This post carries a flat furnace heater and feeds it with current: 1,450 A at 42 V, in through one post and out through the other.

It stands on a water-cooled copper electrode. Take the top of the electrode's 110 mm collar as zero. From there an M60 × 4 stud rises 60 mm. The heater's underside is at 373 mm. An M36 × 4 bolt comes down through the heater and reaches 60 mm below that face.

On its way up the post passes felt and a catch tray, both with 130 mm holes. They are not live, so it must stay clear of them. The heater runs at about 1,600 °C in thin argon, and any metal vapour would spoil the crystal. The heater's weight, under 20 kg, is shared by two posts. That makes 600 posts a year.

One end is at 1,600 °C and the other sits on cooled copper, with 1,450 A between them. Graphite conducts and keeps its strength at that heat. Ordinary grades hold traces of iron and other metals, which would evaporate, so the post must be made of purified graphite with under 20 ppm of ash.

The post is a plain rod of 110 mm, as wide as the electrode's collar, so the whole collar passes current. In the 130 mm holes it keeps 10 mm all round. The thickness also keeps the post's own resistance low: taking 12 µΩ m, the post has 12 × 0.373 / 9,500 = 0.47 mΩ and turns about 1 kW into heat, of the 61 kW supplied.

The rod is faced to 373 mm and threaded at both ends. The M60 thread is 64 mm deep and the M36 thread 65, so neither stud nor bolt bottoms before the faces meet. Those faces carry the current. About 220 mm between the two drilled holes stay solid.

The model, in CadQuery:

```python
"""Bottom heater post."""

import cadquery as cq

FRAME_TOP = 2000
BED_T = 45
BED_TOP = FRAME_TOP + BED_T
POLE_D = 60
POLE_WASHER = 12
POLE_COLLAR = 25
POLE_STUD = 60
POST_D, POST_Z, HEATER_BOLT = 110, BED_TOP + POLE_WASHER + POLE_COLLAR, 36
BOTTOM_HEATER_Z = 2455
HEATER_THREAD = 65


def tap(part, face, size, depth, pitch):
    """Blind threads, drilled three pitches deeper."""
    part = part.faces(face).workplane().hole(size, depth)
    return part.faces(face).workplane().hole(size - pitch, depth + 3 * pitch)


top = BOTTOM_HEATER_Z

piece = cq.Workplane("XY").circle(POST_D / 2).extrude(top - POST_Z)
piece = tap(piece, "<Z", POLE_D, POLE_STUD + 4, 4)
piece = tap(piece, ">Z", HEATER_BOLT, HEATER_THREAD, 4)

result = piece
```
